Two toothed sectors tilt a 3 t welding table through 90 degrees, one on each side of its cradle. Origin: the tilt axis, table level; x to the rear, y up.

The pinion has 18 teeth, module 6, and is 50 wide. It sits 486 mm away, 35.5 degrees below the rear horizontal. As the table tilts, the contact moves round the sector to −125.5 degrees; steel stops allow 2 degrees more at each end.

The sector bolts to a flat cheek with M16 threads at (±130, −45), (250, −45), (±130, −155) and (0, −155). A round flange of 176 mm stands on the cheek about the axis. Stop pins with 55 mm shanks press in at radius 300, at −20 and −141 degrees.

The worse side carries 25 kN at the teeth. At assembly each sector is turned slightly until both meshes bear, then fixed for good. 120 a year.

A centre distance of 486 mm with 18 teeth of module 6 asks for 144 teeth to the full circle, a pitch radius of 432 mm. Only 110 degrees are toothed, 44 teeth, which leaves about three spare beyond each stop.

At 25 kN on a 45 mm face, with a quarter added for uneven contact, the flanks see 475 × 0.87 × √(1.25 × 25,000/(108 × 45) × 9/8) = 1,110 MPa. That calls for 42CrMo4 with induction-hardened teeth. The blank is flame cut, milled and hobbed.

A half-round notch of 176.1 mm in the straight top edge sits on the flange. It centres the sector and still lets it turn for alignment, as far as the 17.5 mm screw holes allow. Two 16 mm dowel holes then guide the drill into the cheek and fix the position.

Two 110 mm windows take out weight between the hub and the teeth.

CAD program (FreeCAD, mm):

```python
"""Sector."""

import FreeCAD as App
import Part
from FreeCAD import Vector
from math import acos, asin, atan2, ceil, cos, degrees, hypot, pi, radians, sin, tan

TILT_MAX = 90
OVERRUN = 2                                     # from a limit switch to its steel stop
TRUNNION_FLANGE_D = 176
MODULE, BACKLASH = 6, 0.25                      # off each wheel's teeth
SECTOR_Z = 144
SECTOR_T = 45
SECTOR_GAPS = (-54.5, -10.5)                    # the toothed arc ends in these gaps
SECTOR_TOP, SECTOR_NOTCH_R = (-280, 300), (TRUNNION_FLANGE_D + 0.1) / 2        # the trunnion's flange centres the sector
SECTOR_SCREWS = [(-130, -45), (130, -45), (250, -45), (-130, -155), (0, -155), (130, -155)]
SECTOR_DOWELS, SECTOR_DOWEL_D = [(65, -155), (190, -100)], 16       # with the table upright both stand above the side walls of the machine's frame, where a drill reaches them
SECTOR_WINDOW_D, SECTOR_WINDOW_R, SECTOR_WINDOW_ANGLES = 110, 295, (-58, -104)
MESH_ANGLE = -35.5
STOP_R = 300
STOP_BLOCK = (60, 80)
STOP_PIN_D = 60
STOP_SHANK_D = 55
CLEARANCE = {4: 4.5, 5: 5.5, 6: 6.6, 8: 9, 10: 11, 12: 13.5, 16: 17.5}


def polar(radius, angle):
    return Vector(radius * cos(radians(angle)), radius * sin(radians(angle)), 0)


def arc(radius, start, end):
    return Part.Arc(polar(radius, start), polar(radius, (start + end) / 2), polar(radius, end)).toShape()


def spline(points):
    curve = Part.BSplineCurve()
    curve.interpolate(points)
    return curve.toShape()


def tip_radius(teeth):
    return MODULE * (teeth + 2) / 2


def root_radius(teeth):
    return MODULE * (teeth - 2.5) / 2


STOP_HALF = degrees(asin((STOP_BLOCK[1] + STOP_PIN_D) / 2 / STOP_R))
STOP_PINS = [polar(STOP_R, MESH_ANGLE + STOP_HALF + OVERRUN), polar(STOP_R, MESH_ANGLE - STOP_HALF - OVERRUN - TILT_MAX)]


def holes(points, diameter):
    """Round cutters through the sector."""
    return [Part.makeCylinder(diameter / 2, SECTOR_T + 2, Vector(p[0], p[1], -1)) for p in points]


def gear_outline(teeth, gaps):
    """Involute teeth of 20 degrees with the roots that a hob leaves, from one gap to another; tooth 0 is on +X."""
    pitch, pressure, corner = MODULE * teeth / 2, radians(20), 0.2 * MODULE
    base, tip, root = pitch * cos(pressure), tip_radius(teeth), root_radius(teeth)
    sunk = pitch - root - corner
    land = (pi * MODULE / 2 + BACKLASH) / 2 - (pitch - root) * tan(pressure) - corner * tan(pi / 4 - pressure / 2)
    involute = lambda r: tan(a := acos(base / r)) - a
    half = lambda r: degrees((pi * MODULE / 2 - BACKLASH) / (2 * pitch) + involute(pitch) - involute(r))
    fillet_points = []
    for a in map(radians, (0, 20, 38, 52, 62, 70)):
        x, y = sunk * tan(a) + corner * sin(a), pitch - sunk - corner * cos(a)
        fillet_points.append((hypot(x, y), 180 / teeth - degrees(atan2(x, y) - (sunk * tan(a) - land) / pitch)))
    start = fillet_points[-1][0]
    flank = [fillet_points[-1], *[(r := start + (tip - start) * (k / 5) ** 1.5, half(r)) for k in range(1, 6)]]
    foot, edges = fillet_points[0][1], []
    front, rear = (360 * gap / teeth for gap in gaps)
    root_start = front
    for k in range(ceil(gaps[0]), ceil(gaps[1])):
        a = 360 * k / teeth
        edges.append(arc(root, root_start, a - foot))
        edges += [spline([polar(r, a - off) for r, off in curve]) for curve in (fillet_points, flank)]
        edges.append(arc(tip, a - half(tip), a + half(tip)))
        edges += [spline([polar(r, a + off) for r, off in curve]) for curve in (flank, fillet_points)]
        root_start = a + foot
    edges.append(arc(root, root_start, rear))
    return edges


def sector_outline():
    front, rear = (360 * gap / SECTOR_Z for gap in SECTOR_GAPS)
    root, heel = root_radius(SECTOR_Z), tip_radius(SECTOR_Z) - 5 * MODULE
    edges = gear_outline(SECTOR_Z, SECTOR_GAPS)
    edges += Part.makePolygon([polar(root, rear), polar(heel, rear), Vector(SECTOR_TOP[1], 0, 0), Vector(SECTOR_NOTCH_R, 0, 0)]).Edges
    edges.append(arc(SECTOR_NOTCH_R, 0, -180))
    edges += Part.makePolygon([Vector(-SECTOR_NOTCH_R, 0, 0), Vector(SECTOR_TOP[0], 0, 0), polar(heel, front), polar(root, front)]).Edges
    return Part.Wire(edges)


sector = Part.Face(sector_outline()).extrude(Vector(0, 0, SECTOR_T))
cutters = holes([polar(SECTOR_WINDOW_R, a) for a in SECTOR_WINDOW_ANGLES], SECTOR_WINDOW_D)
cutters += holes(SECTOR_SCREWS, CLEARANCE[16])
cutters += holes(SECTOR_DOWELS, SECTOR_DOWEL_D)
cutters += holes(STOP_PINS, STOP_SHANK_D)

result = sector.cut(cutters)
Part.show(result)
```
